The fitter's access to a wall unit's terminal box, which is 102 mm wide and open at the front and underneath, needs a closure that keeps fingers out and comes off forwards. Measured from the wall, the centreline and the unit's lower end, two M4 threads sit at x ±44 mm, height 52 mm, behind a seat 99 mm from the wall; the box's back is 26 mm from the wall, its walls start 1.5 mm up, and the hot case begins at height 82 mm. Folded parts around it may stray by half a millimetre; 2,000 a year.

Both open faces meet along one edge, so a single L closes them with one bend. It is 102 mm wide and 81 mm high, which leaves 1 mm below the hot case.

The floor is 76 mm deep and ends 24 mm from the wall, 2 mm behind the box's back. At 1 mm thick it passes under the box's walls with 0.5 mm to spare, so it needs no fixing of its own. Two screws in the front hold the whole lid, and it draws straight off forwards.

The screw holes are 5.5 mm for M4, which absorbs the scatter of the bends. The free corners are rounded by 1 mm for the fitter's hands.

Galvanised steel of 1 mm, laser cut and folded once, needs no tooling.

The part in FreeCAD (millimetres):

```python
"""Lid. An L that closes the front and the underside of the box.
Here y = 0 is the lid's front face, 100 mm from the wall, and y grows towards the wall; z = 0 is the unit's lower end."""

import math

import FreeCAD as App
import Part
from FreeCAD import Vector

HEIGHT = 570
BEND_R = 1  # inside radius
CASE_H = 488
LID_HOLE = 5.5
BOX_T = 1
BOX_GAP = 1
BOX_W = 102
BOX_H = HEIGHT - CASE_H - BOX_GAP
LID_H, LID_CORNER = BOX_H, 1
LID_D = 76  # the lid's floor
LID_SCREWS = [(s * 44, 52) for s in (-1, 1)]


def folded(height, depth, radius, t):
    """Section of a bent sheet: an L with its outer faces on y = 0 and z = 0."""
    x = -BOX_W / 2
    outer = radius * (1 - math.sqrt(0.5))
    inner = radius - (radius - t) * math.sqrt(0.5)
    p = [
        Vector(x, 0, height),
        Vector(x, 0, radius),
        Vector(x, radius, 0),
        Vector(x, depth, 0),
        Vector(x, depth, t),
        Vector(x, radius, t),
        Vector(x, t, radius),
        Vector(x, t, height),
    ]
    edges = [
        Part.LineSegment(p[0], p[1]).toShape(),
        Part.Arc(p[1], Vector(x, outer, outer), p[2]).toShape(),
        Part.LineSegment(p[2], p[3]).toShape(),
        Part.LineSegment(p[3], p[4]).toShape(),
        Part.LineSegment(p[4], p[5]).toShape(),
        Part.Arc(p[5], Vector(x, inner, inner), p[6]).toShape(),
        Part.LineSegment(p[6], p[7]).toShape(),
        Part.LineSegment(p[7], p[0]).toShape(),
    ]
    return Part.Face(Part.Wire(edges))


lid = folded(LID_H, LID_D, radius=BEND_R + BOX_T, t=BOX_T).extrude(Vector(BOX_W, 0, 0))

# the free corners are the only edges as long as the sheet is thick
corners = [e for e in lid.Edges if abs(e.Length - BOX_T) < 1e-6]
lid = lid.makeFillet(LID_CORNER, corners)

for x, z in LID_SCREWS:
    lid = lid.cut(Part.makeCylinder(LID_HOLE / 2, BOX_T + 2, Vector(x, -1, z), Vector(0, 1, 0)))

result = lid
Part.show(result)
```
